A navigation lidar stands on top of a driverless pallet truck, almost 2 m above the floor, where door curtains and careless hands can knock it. Four upright posts of 9.5 mm diameter surround it at 116 x 110 mm centres, each with an M5 thread in its upper end. This part joins their tops and shields the sensor from above. The sensor's dome is 70 mm across, ends 12 mm below the posts' tops and looks out level all round, so nothing may hang down into its view. It works indoors; 200 are wanted a year.

A flat plate is all that the task needs: a rim bent down would have to stay under 12 mm deep to keep clear of the sensor's view, and would only add work. It is laser-cut from 4.8 mm S235. Held at four corners, a plate this small stays stiff, and the 12 mm above the dome is free for it to give under a blow.

It measures 132 x 126 mm, so it runs 8 mm past the screw centres and covers the posts' ends by 3 mm all round. The corners are rounded to 8 mm about the screw centres. The model leaves the cut edges square; they are deburred and lightly broken before painting, so that nothing sharp is left for a curtain or a hand to catch.

Four 5.5 mm holes take M5 screws from above. The plate also ties the posts together, so a sideways knock on one is shared by all four. A bent roof comes off without touching the sensor.

The model, in build123d:

```python
"""Guard roof."""

from build123d import *

MEDIUM = 4.76
CLEAR = {3: 3.4, 4: 4.5, 5: 5.5, 6: 6.6, 8: 9, 10: 11}  # screw holes
SIDES = (-1, 1)  # either way from the middle
GUARD = (116, 110)


def holes(d, *spots, mode=Mode.SUBTRACT):
    """Circles in the open sketch."""
    with Locations(*spots):
        Circle(d / 2, mode=mode)


def grid(centre, pitch):
    return [(centre[0] + i * pitch[0] / 2, centre[1] + j * pitch[1] / 2) for i in SIDES for j in SIDES]


with BuildPart() as roof:
    with BuildSketch():
        RectangleRounded(GUARD[0] + 16, GUARD[1] + 16, 8)
        holes(CLEAR[5], *grid((0, 0), GUARD))
    extrude(amount=MEDIUM)

result = roof.part
```
